Two battery packs in the nose of a survey drone lie side by side on a tray. Each is 57 wide, 180 long and 74 mm high, and weighs 1.7 kg. From the middle of the pair, with y aft, M3 inserts in the pod stand at (±22, −103) and (±9, 97) mm, and cross walls support the tray at y −94, −10, 77 and 94. The pod is made of two printed nylon shells, bonded together at y 63, so the front and rear inserts sit in different prints; it must bear −20 °C. Fingers of the pod, 18 × 6 mm, rise at (±30, ±94.5) and stop the packs at 10 g. Two 20 mm straps pass round packs and tray at y ±44.

Ahead of the packs the tray also carries three small units: 30 × 22 mm at (−19, −119), 32 × 22 at (18, −119) and 24 × 18 at (0, −147). It enters through a hatch ±60 mm wide from y −96 to 107, narrowing to ±34 at −166. The maker builds 40 aircraft a year.

The pod's fingers take the crash load and its cross walls the weight, so the tray only has to be a flat floor that keeps the packs together. I cut it by laser from 1.52 mm 5052-H32 sheet, with no bends.

It is 116 mm wide, just over the 114.4 mm of the two packs, so the straps pull squarely round both. In front it tapers with the hatch to 44 mm and still carries the three small units.

The front fingers come up through slots 0.5 mm larger all round. At the back the plate stops level with the packs, ahead of the rear fingers. Only a 32 mm tongue runs on between them, to the rear screws. Nothing of the tray then stands between a pack and its stop.

Four openings of 38 × 58 mm under the packs save about 34 g and leave a 16 mm web along the middle.

The two front screw holes are round, 3.4 mm wide, and the two rear ones are slots 3.4 mm wide and 5.4 mm long, along y. Four round holes would let the front and rear screws stand only 0.4 mm off their 200 mm distance, but printed nylon scatters by about 0.3%, or 0.6 mm, and from 20 to −20 °C it shrinks some 0.6 mm more than the aluminium. Against these 1.2 mm the slots give 1.2 mm each way and the front holes another 0.2 mm.

CAD program (CadQuery, mm):

```python
"""Battery tray. y runs aft, but the middle of the packs lies at y = PACK_Y, not at 0; z = 0 is the tray's underside."""

import cadquery as cq

SEAM = 0.5
PACK = (57, 180, 74)
PACK_Y = -248
TRAY_T = 1.52
TRAY = [(22, -410), (51, -345), (58, -310), (58, -158), (16, -158), (16, -145)]
TRAY_SCREWS = [(-22, -351), (22, -351), (-9, -151), (9, -151)]
REAR_SLOT_L = 5.4  # the rear screws' slots, for the nylon pod's scatter and its shrinking in the cold
STOP_X, STOP, PACK_PLAY = 30, (18, 6, 18), 1.5
CLEAR = {2: 2.4, 3: 3.4, 4: 4.5, 5: 5.3}


def both_halves(half):
    return [*half, *((-x, y) for x, y in reversed(half))]


def stop_y(way):
    return PACK_Y + way * (PACK[1] / 2 + PACK_PLAY + STOP[1] / 2)


windows = (
    cq.Workplane("XY", origin=(0, PACK_Y, 0))
    .rarray(54, 84, 2, 2)
    .rect(38, 58)
    .extrude(TRAY_T)
    .edges("|Z")
    .fillet(12)
)

result = (
    cq.Workplane("XY")
    .polyline(both_halves(TRAY))
    .close()
    .extrude(TRAY_T)
    .edges("|Z")
    .fillet(3)
    .pushPoints(TRAY_SCREWS[:2])
    .circle(CLEAR[3] / 2)
    .cutThruAll()
    .pushPoints(TRAY_SCREWS[2:])
    .slot2D(REAR_SLOT_L, CLEAR[3], 90)
    .cutThruAll()
    .pushPoints([(-STOP_X, stop_y(-1)), (STOP_X, stop_y(-1))])
    .rect(STOP[0] + 2 * SEAM, STOP[1] + 2 * SEAM)
    .cutThruAll()
    .cut(windows)
)
```
